- Two cheeks extend a lifting ram upward as an open trough, in which a cable chain hangs. Datum: the top end of the ram's tube and the middle of its 139.7 mm side.
- The tube is 95.25 x 139.7 mm. The cheeks stand on its end, flush with its two wide sides. The trough ends 464 mm up. A back plate 4.76 mm thick is welded between the cheeks, flush with their rear edges and as high as they are; the front stays open.
- The chain is 77 mm wide over its pins and must run free between the cheeks.
- One cheek carries two guide-rail bars, 25.4 x 9 mm, welded on 50 mm to either side of the middle.
- Between them a stop pad 12.7 mm thick is welded on at 192 mm up. Two M10 screws, 15 mm to either side, come through it and project 5 mm.
- If the ram overruns, the stop takes 10.4 kN along the ram, 33 mm out from the cheek's middle plane.
- 80 a year.

The chain settles the thickness. With 6.35 mm plate the trough is 95.25 - 12.7 = 82.5 mm wide inside and leaves 2.8 mm on each side of the chain. The next plate, 9.5 mm, would leave 76 mm, and the chain would jam.

The stop's screws project 5 mm, so they end inside 11 mm holes in the plate and cannot touch the chain.

The overrun blow bends the loaded cheek with 10.4 kN x 33 mm, about 340 N m. Together with the two welded bars its section modulus is about 2,500 mm³, which gives 135 MPa in S235.

Both cheeks are cut to one pattern, 139.7 x 464 mm, so there is no left or right to mix up. The second one's stop holes stay empty. Four 6.6 mm holes are cut as well. Laser cutting does it all, and the edges are left square for welding.

The model, in build123d:

```python
"""Ram cheek."""

from functools import cache
from build123d import *

BOTH = (-1, 1)
CUT = Mode.SUBTRACT
T6 = 6.35
CLEAR = {3: 3.4, 4: 4.5, 5: 5.5, 6: 6.6, 8: 9, 10: 11, 16: 17.5}  # ISO 273
RAM_D = 139.7
RAM_TOP = 2630
RAM_HEAD = 3094
RAM_STOP_Z = (1401, 2822)
RAM_STOP_SCREW = 15
CHEEK_HOLES = [(-22, 3040), (22, 3040), (0, 2885), (0, 2910)]


def patch(x0, x1, y0, y1, mode=Mode.ADD, r=0):
    with Locations(((x0 + x1) / 2, (y0 + y1) / 2)):
        if r:
            RectangleRounded(abs(x1 - x0), abs(y1 - y0), r, mode=mode)
        else:
            Rectangle(abs(x1 - x0), abs(y1 - y0), mode=mode)


def discs(spots, d, mode=CUT):
    with Locations(*spots):
        Circle(d / 2, mode=mode)


@cache
def make_ram_cheek():
    """The two cheeks and the back are the trough of the lift chain. Drawn lying flat: y runs up the ram from the tube's end, and x = 0 is the middle."""
    with BuildPart() as cheek:
        with BuildSketch():
            patch(-RAM_D / 2, RAM_D / 2, 0, RAM_HEAD - RAM_TOP)
            discs([(y, z - RAM_TOP) for y, z in CHEEK_HOLES], CLEAR[6])
            discs([(s * RAM_STOP_SCREW, RAM_STOP_Z[1] - RAM_TOP) for s in BOTH], CLEAR[10])
        extrude(amount=T6)
    return cheek.part


result = make_ram_cheek()
```
